- **What it does:** bridges three concentric tracks on a circuit board, as the moving contact of a rotary speed switch for a small motor. Up to 0.5 A lasting and 0.85 A for a moment as the motor starts, low voltage.
- **Carrier:** the flat underside of a turning nylon disc, 5.4 mm above the tracks.
- **Datum:** the radial line on which it must touch the board. Two 1.5 mm pegs stand on the disc 16.5 and 20.5 mm to one side of this line, both level with the middle track. They are staked over the part, with heads 3 mm across and 0.6 mm high, and so hold it to the disc.
- **Tracks:** gilded, 3 mm apart. The same part serves two sets, with middle radii of 10.5 and 20 mm.
- **Motion:** 180° by hand, both ways, in 15° steps.
- **Room:** a hub of 5.3 mm radius inside, and 33.6 mm radius outside.
- **Quantity:** two a year, for dry indoor use.

Three tracks ask for three fingers, each free to find its own height. They are 1.6 mm wide at 3 mm pitch on a common root of 8.4 × 7.6 mm, which fits both track sets between hub and rim.

The material is 0.3 mm phosphor bronze, which conducts and springs. It is cut by laser and bent, since two pieces pay for no stamping tool. Each finger leaves the root at 20° and bridges the 5.4 mm in a 14.6 mm straight run. It then turns up again over a rounded crest, so it slides either way without digging in.

The first bend is made 5° further than it sits, which springs the tip by 1.3 mm. With I = 1.6 × 0.3³ / 12 = 0.0036 mm⁴, that presses each finger down with 0.45–0.5 N. The stress at the root is about 290 MPa, so the strip must be spring-hard.

Two 1.6 mm holes take the pegs and keep the fingers square to the radial line.

The part in OpenSCAD (millimetres):

```openscad
// Wiper.
// Three fingers that join three printed tracks.
// Drawn upside down, as it sits: the disc is at z = 0 and the first bend at x = 0.
// The crests touch the board at z = 5.4, on the radial line at x = 14.3.

$fn = 96;

GAP = 0.1;  // play of a peg in its hole, on the diameter
DIAL_DEEP = 7;
DIAL_WALL = 1.6;
DIAL_UNDER = -DIAL_DEEP - DIAL_WALL;
FINGER = [1.6, 3];  // width and pitch of a wiper's three fingers
WIPER_ROOT = 8.4;  // back from the first bend
WIPER_PEGS = [2.2, 6.2];
PEG = [1.5, 3, 0.6];  // shank, and its head as staked
BOARD_SIZE = [110, 78, 1.6];
BOARD_AT = [19, 0, -15.6];  // its underside, which carries the parts
BOARD_TOP = BOARD_AT[2] + BOARD_SIZE[2];

// A leaf spring that lies on z = 0, rises from x = 0, and bends down again over a crest.
// Both bends have an inner radius of twice its thickness.
thick = 0.3;
rise = 20;  // degrees
fall = 45;
height = DIAL_UNDER - BOARD_TOP;
tail = 1.5;
radius = 2.5 * thick;
run = (height - thick - 2 * radius * (1 - cos(rise))) / sin(rise);
reach = 2 * radius * sin(rise) + run * cos(rise);

wide = FINGER[0];
pitch = FINGER[1];
corner = 0.5;
eps = 0.01;

function arc(centre, r, from, to, steps = 24) =
    [for (i = [0:steps])
        let (a = from + (to - from) * i / steps)
        centre + r * [cos(a), sin(a)]];

// One face of the strip, at a distance above its middle line
function face(above) =
    let (
        bend = arc([0, thick / 2 + radius], radius - above, -90, rise - 90),
        crest = arc([reach, height - thick / 2 - radius], radius + above, 90 + rise, 90 - fall)
    )
    concat(
        [[-1, thick / 2 + above]],
        bend,
        crest,
        [crest[len(crest) - 1] + tail * [cos(fall), -sin(fall)]]
    );

module strip() {
    under = face(-thick / 2);
    top = face(thick / 2);
    rotate([90, 0, 0])
        linear_extrude(wide, center = true)
            polygon(concat(under, [for (i = [len(top) - 1:-1:0]) top[i]]));
}

module root() {
    across = 2 * pitch + wide;
    difference() {
        linear_extrude(thick)
            hull() {
                for (side = [-1, 1])
                    translate([corner - WIPER_ROOT, side * (across / 2 - corner)])
                        circle(corner);
                translate([-1, -across / 2])
                    square([1, across]);
            }
        for (back = WIPER_PEGS)
            translate([-back, 0, -eps])
                cylinder(h = thick + 2 * eps, d = PEG[0] + GAP);
    }
}

union() {
    root();
    for (y = [-pitch, 0, pitch])
        translate([0, y, 0])
            strip();  // each finger presses with 0.45 N
}
```
